This is the cylinder of a syringe pump that doses warm oil through a needle. All heights are from its underside, where the outlet valve seats.

- Outlet: G1/8 valve on the axis, thread 6 mm long, sealing on the underside.
- Inlet: the same thread, horizontal, axis at 15 mm, sealing on a flat face 14 mm from the cylinder's axis.
- Plunger tip: 11.88 mm, 15 mm long, its front edge chamfered 0.4 mm x 45°, with an O-ring 12.6 mm across when free. Its front travels from 22.4 to 84.4 mm. It goes in from above, and little oil may stay under it.
- Clamp: two halves bored 28 mm, from 32 to 81.9 mm. They also warm the body and must hold it against 400 N downward.
- The slider comes down to 109 mm.
- Pressure up to 35 bar; oil at 70 °C; passages at least 5 mm wide; washed in alcohol.
- 300 a year.

Everything but the inlet is round about one axis, so the body is turned from 316 bar from both ends, 102 mm long. The bore is reamed to 12 mm for the seal. A reamer cannot cut to a flat floor, so the last 0.6 mm stays at 11.8 mm. The floor lies at 22 mm, 0.4 mm below the tip's lowest point. The tip then reaches 0.2 mm into the narrow end, but only with its chamfer, which is at most 11.5 mm across there.

The mouth opens to 13.2 mm over 2.2 mm, wide enough to take the 12.6 mm O-ring without cutting it.

Outside it is 32 mm, with a waist of 28 mm from 32 to 82 mm for the clamp. The upper shoulder carries the 400 N on about 190 mm², 2 MPa. The waist's 8 mm wall sees some 5 MPa at 35 bar.

A flat is milled 14 mm from the axis for the inlet's seal. Both ports have 7.5 mm of thread for 6 mm of valve. A 5 mm inlet passage meets the 5.5 mm duct under the chamber.

The part in build123d (millimetres):

```python
"""Pump body."""

from build123d import *

LEFT = (-1, 0, 0)
CUT = Mode.SUBTRACT
FEED_Z = -71
PUMP_BORE = 12
BODY_D, BODY_L, BODY_Z, WAIST_D, WAIST_FROM, WAIST_TO, BODY_FLAT = 32, 102, -86, 28, 32, 82, 14
CHAMBER_Z, DUCT_D, INLET_BORE, MOUTH_D, MOUTH_L, REAMER_SHORT = 22, 5.5, 5, 13.2, 2.2, 0.6  # the tip sweeps the bore to 0.4 above its floor, and so drives the air out
G18 = 9.728
G18_PITCH = 0.907
PORT_DEEP = 7


def seats(at, out, points):
    """Places on a face that looks along out, both given in the frame at."""
    return [at * Plane(origin=p, z_dir=out).location for p in points]


HERE = Location()


def block(x0, x1, y0, y1, z0, z1, mode=Mode.ADD):
    """A box of the open part, by its faces."""
    with Locations(((x0 + x1) / 2, (y0 + y1) / 2, (z0 + z1) / 2)):
        Box(abs(x1 - x0), abs(y1 - y0), abs(z1 - z0), mode=mode)


def turned(*outline):
    """The solid of an outline (diameter, z) about z."""
    with BuildPart() as solid:
        with BuildSketch(Plane.XZ):
            with BuildLine():
                Polyline([(d / 2, z) for d, z in outline], close=True)
            make_face()
        revolve(axis=Axis.Z)
    return solid.part


def bore(places, *outline):
    """Holes in the open part: (diameter, depth) from each place downward."""
    cutter = turned((0, -outline[0][1]), *[(d, -depth) for d, depth in outline], (0, -outline[-1][1]))
    with Locations(*places):
        add(cutter, mode=CUT)


core = round(G18 - G18_PITCH, 1)
with BuildPart() as body:
    add(turned((G18, 0), (BODY_D - 1, 0), (BODY_D, 0.5), (BODY_D, WAIST_FROM), (WAIST_D, WAIST_FROM), (WAIST_D, WAIST_TO), (BODY_D, WAIST_TO),
               (BODY_D, BODY_L - 0.5), (BODY_D - 1, BODY_L), (MOUTH_D, BODY_L), (PUMP_BORE, BODY_L - MOUTH_L), (PUMP_BORE, CHAMBER_Z + REAMER_SHORT), (PUMP_BORE - 0.2, CHAMBER_Z + REAMER_SHORT),
               (PUMP_BORE - 0.2, CHAMBER_Z), (DUCT_D, CHAMBER_Z), (DUCT_D, PORT_DEEP + 2), (core, PORT_DEEP + 2), (core, PORT_DEEP + 0.5), (G18, PORT_DEEP + 0.5)))
    block(-BODY_D, -BODY_FLAT, -BODY_D, BODY_D, 0, WAIST_FROM, CUT)
    bore(seats(HERE, LEFT, [(-BODY_FLAT, 0, FEED_Z - BODY_Z)]), (G18, 0), (G18, PORT_DEEP + 0.5), (core, PORT_DEEP + 0.5), (core, PORT_DEEP + 2), (INLET_BORE, PORT_DEEP + 2), (INLET_BORE, BODY_FLAT))

result = body.part
```
